A small 24 V brushed motor needs a body that carries its two magnets, returns their flux and holds both end pieces in line for life; 1,000 are needed a year, for use in paper dust. Measured from the rear piece's shoulder, the magnets lie from 9 to 37 mm. They are ground for a 32 mm bore, give 0.24 mWb a pole and run 0.4 mm from the rotor. The rear piece has a 32.05 mm spigot, 8 mm long, with a 31 mm groove in its first 2.5 mm; the front flange has a 33.05 mm spigot that lies from 40 to 45 mm, with a 0.6 mm chamfer on its front edge. A cap of 40 mm bore reaches over the first 4 mm.

The body has to be magnetic, so I turn it from steel tube and zinc plate it. Half of each pole's flux passes through each side: 0.12 mWb over 2 x 37.5 mm of wall is 1.6 T. That is already high for steel, so the wall stays at 2 mm and the outside at 36 mm, which clears the cap.

The 32 mm bore opens to a 33 mm seat at 40 mm, and this step stops the flange. Both are bored in one chucking to protect the 0.4 mm air gap.

Neither end needs screws. At the rear, a lip 0.8 mm thick is rolled 0.5 mm inward into the cover's groove. At the front, the edge is staked 0.6 mm over the flange's chamfer. The shape is shown closed; before assembly both ends are straight.

CAD program (build123d, mm):

```python
"""Motor housing. As closed over both ends or, if not staked, as turned."""

from build123d import *

EDGE = 0.3
BODY_D = 36
MOTOR_L = 57
CAN_BORE, SEAT_D, SPIGOT_L = 32, 33, 5
STAKE = 0.6                                     # the front edge is staked over the flange
LIP_L, LIP_T, LIP_IN = 2.5, 0.8, 0.5            # the rear lip is rolled into the cover
COVER_L = 12
CAN_L = MOTOR_L - COVER_L


def rims(part, *places):
    """The round edges at each (diameter, z)."""
    return [e for e in part.edges().filter_by(GeomType.CIRCLE) for d, z in places
            if abs(2 * e.radius - d) < 1e-3 and abs(e.arc_center.Z - z) < 1e-3]


staked = True

inside, seat, outside, step = CAN_BORE / 2, SEAT_D / 2, BODY_D / 2, CAN_L - SPIGOT_L
rolled = inside - LIP_IN * staked
lip = [(inside, LIP_L), (rolled, LIP_L - LIP_T), (rolled, 0)]
bead = [(seat + 1.5 * STAKE, CAN_L), (seat + STAKE, CAN_L - STAKE), (seat + STAKE / 2, CAN_L),
        (seat - STAKE, CAN_L), (seat, CAN_L - STAKE)] if staked else [(seat, CAN_L)]
with BuildPart() as p:
    with BuildSketch(Plane.XZ):
        Polygon(*lip, *[(r + LIP_T, z) for r, z in reversed(lip)], (outside, LIP_L), (outside, CAN_L),
                *bead, (seat, step), (inside, step), align=None)
    revolve(axis=Axis.Z)
    chamfer(rims(p, (BODY_D, LIP_L), (BODY_D, CAN_L)), EDGE)

result = p.part
```
